Design the rear end of a drone's pod, which also carries the pusher motor. Take the hull's end plane and its belly as datum.

The hull is open there, with a 1.5 mm wall: belly flat to 75 mm each side, 38 mm chamfers, sides 113 to 117 from the middle, rim 180 up. Its top is closed by a deck, 175 to 181 up, which ends 16 ahead of the plane. The wing's underside is 181 up and ends 23 behind the plane.

The motor plate, 82 by 74 and 3 thick, stands upright 97 behind the plane, centred 112 up. It has four M4 screws on 60 wide by 52 high. Three motor leads of 4.2 mm pass through it 22 below its centre, in a grommet whose rim, 24.5 by 11.5, stands 1.2 out in front. The heads of the motor's own four M4 screws, 7 wide on a 30 mm circle, stand 4 out there too.

The motor pushes with up to about 100 N and twists with 3.4 N m. Cooling air from a 24 mm inlet must get out here, and rain should not get in. Outdoors, -25 to +45 °C; we build 60 yearly.

The shape blends a wide hull into a small plate, with a spigot, a thick flange and vents. At 60 a year, powder-printed nylon makes that in one piece without a tool.

A spigot 14 mm deep slides into the hull with 0.18 mm for epoxy. Its girth of about 530 mm gives some 7,400 mm² of bond, so 100 N of thrust is next to nothing. The outside stays 180 mm above the belly under the wing, then tapers to 84 by 76 mm at the plate. A small fairing carries on behind the wing.

The walls are 1.1 to 3.2 mm, thinnest at the spigot's round corners and thickest where the cone meets the hull, but the fairing is solid, up to 6.5 mm, and the end is a flange 8 mm thick with 5 mm holes for M4 heat-set inserts. Motor torque adds only 3,400 / (4 × 39.7) = 21 N per screw. A 46 by 60 mm window in the flange passes the leads and clears the grommet's rim and the motor's screw heads.

Five slots, 40 by 6 mm, open downwards, away from rain. Together they have about 1,160 mm², against 450 at the inlet.

The spigot ends 2 mm short of the deck. Alone it would leave a slit about 230 mm long into the pod, and water can creep to it through the 1 mm gap under the wing. So a lip, 1.5 mm thick, steps down from the spigot's top and reaches 8 mm under the deck, 0.5 mm clear of deck and hull. Thickened epoxy fills these gaps and the whole slit above the lip, no higher than the deck's top, before the wing goes on. The lip keeps it from dropping into the pod.

The part in CadQuery (millimetres):

```python
"""Tail cone.

x runs across from the pod's middle, y aft and z up; the hull's end plane is y = 236 and its belly z = 356."""

from math import radians, sqrt, tan
import cadquery as cq

BOND = 0.18  # epoxy line between spigot and hull
INSERT = {3: (4, 4), 4: (5, 6)}  # heat-set inserts: hole, length
BELLY, POD_TOP, POD_HALF, SHOULDER, CHINE = 356, 581, 117, 41, 38
HULL_END = 236
POD_WALL, CORNER_R = 1.5, 6  # what is bonded into the hull has round corners
POD_DRAFT = 1.5  # the upright sides lean
HATCH_LIP = 3.5
HULL_RIM = POD_TOP - SHOULDER - HATCH_LIP
CONE_ROWS = [(262, 102, 370, 536, 6, 33), (333, 42, 430, 506, 10, 10)]
CONE_SPIGOT, CONE_FLANGE = 14, 8
DECK_Z, DECK_END = 531, 220  # the deck's underside and rear edge
LIP_LAP, LIP_GAP = 8, 0.5  # a lip under the deck; thickened epoxy fills the gap
FIREWALL_Y = CONE_ROWS[-1][0]
FIREWALL_BOLTS = (60, 52)
PUSHER_Z = 468


def section(y, half):
    """A symmetric wire across the pod at y, from the (x, z) corners of its +x half."""
    outline = [*half, *((-x, z) for x, z in reversed(half))]
    return cq.Wire.makePolygon([cq.Vector(x, y, z) for x, z in outline], close=True)


def pod_half(inset, limit):
    """Corners of the +x half of the hull's end section, inset from the skin, with the side carried on to the height limit."""
    lean = tan(radians(POD_DRAFT))
    shoulder = POD_TOP - SHOULDER
    chine = POD_HALF - (shoulder - BELLY - CHINE) * lean
    # flat, chamfer and side, each as its distance along an outward normal
    flat = -BELLY - inset
    bevel = chine - BELLY - CHINE - inset * sqrt(2)
    side = POD_HALF - lean * shoulder - inset
    corner = (bevel - side) / (1 - lean)
    return [(bevel - flat, -flat), (bevel - corner, -corner), (side + lean * limit, limit)]


def cone_wire(y, half, belly, top, upper, lower, inset=0.0):
    upper, lower = max(upper - 0.6 * inset, 1), lower - 0.6 * inset
    half, belly, top = half - inset, belly + inset, top - inset
    return section(y, [(half - lower, belly), (half, belly + lower), (half, top - upper), (half - upper, top)])


def cone_mouth(y, inset):
    belly, chine, side = pod_half(inset, HULL_RIM - 2 - inset)
    return section(y, [belly, chine, side, (side[0] - 1.5, side[1] + 1.5)])


seat, mid, end = HULL_END + 0.1, *CONE_ROWS
spigot = POD_WALL + BOND

cone = cq.Workplane(obj=cq.Solid.makeLoft([cone_mouth(seat, 0), cone_wire(*mid), cone_wire(*end)], True))
mouth = (
    cq.Workplane(obj=cq.Solid.extrudeLinear(cone_mouth(seat, spigot), [], cq.Vector(0, -CONE_SPIGOT, 0)))
    .edges("|Y")
    .filter(lambda e: e.Center().z < BELLY + 2 * CHINE)
    .fillet(CORNER_R)
)
cone = cone.union(mouth)

# fairing behind the wing
fairing = (
    cq.Workplane("YZ")
    .polyline([(280, 526), (305, 523), (FIREWALL_Y - 4, 506.5), (300, 516)])
    .close()
    .extrude(14, both=True)
)
cone = cone.union(fairing)

flange = [(u + (v - u) * (1 - CONE_FLANGE / (end[0] - mid[0]))) for u, v in zip(mid, end)]
hollow = cq.Solid.makeLoft(
    [
        cone_mouth(seat - CONE_SPIGOT - 1, spigot + POD_WALL),
        cone_mouth(seat + 1, spigot + POD_WALL),
        cone_wire(*mid, inset=1.9),
        cone_wire(*flange, inset=1.9),
    ],
    True,
)
cone = cone.cut(cq.Workplane(obj=hollow))

# lip that closes the slit behind the deck
tip, roof, lip = seat - CONE_SPIGOT, HULL_RIM - 2 - spigot + 0.2, DECK_Z - LIP_GAP
deck_lip = (
    cq.Workplane("YZ")
    .polyline([
        (DECK_END - LIP_LAP, lip),
        (DECK_END - LIP_LAP, lip - POD_WALL),
        (tip + POD_WALL, lip - POD_WALL),
        (tip + POD_WALL, roof),
        (tip, roof),
        (tip, lip),
    ])
    .close()
    .extrude(pod_half(POD_WALL + LIP_GAP, DECK_Z)[2][0], both=True)
)
cone = cone.union(deck_lip)

firewall = cq.Workplane("XZ", origin=(0, FIREWALL_Y, PUSHER_Z))
window = firewall.rect(46, 60).extrude(CONE_FLANGE + 1).edges("|Y").fillet(8)
bolts = firewall.rarray(*FIREWALL_BOLTS, 2, 2).circle(INSERT[4][0] / 2).extrude(CONE_FLANGE + 1)
cone = cone.cut(window).cut(bolts)

# cooling air leaves here
vents = cq.Workplane("XY", origin=(0, 295, BELLY)).rarray(14, 1, 5, 1).slot2D(40, 6, 90).extrude(70)
cone = cone.cut(vents)

result = cone
```
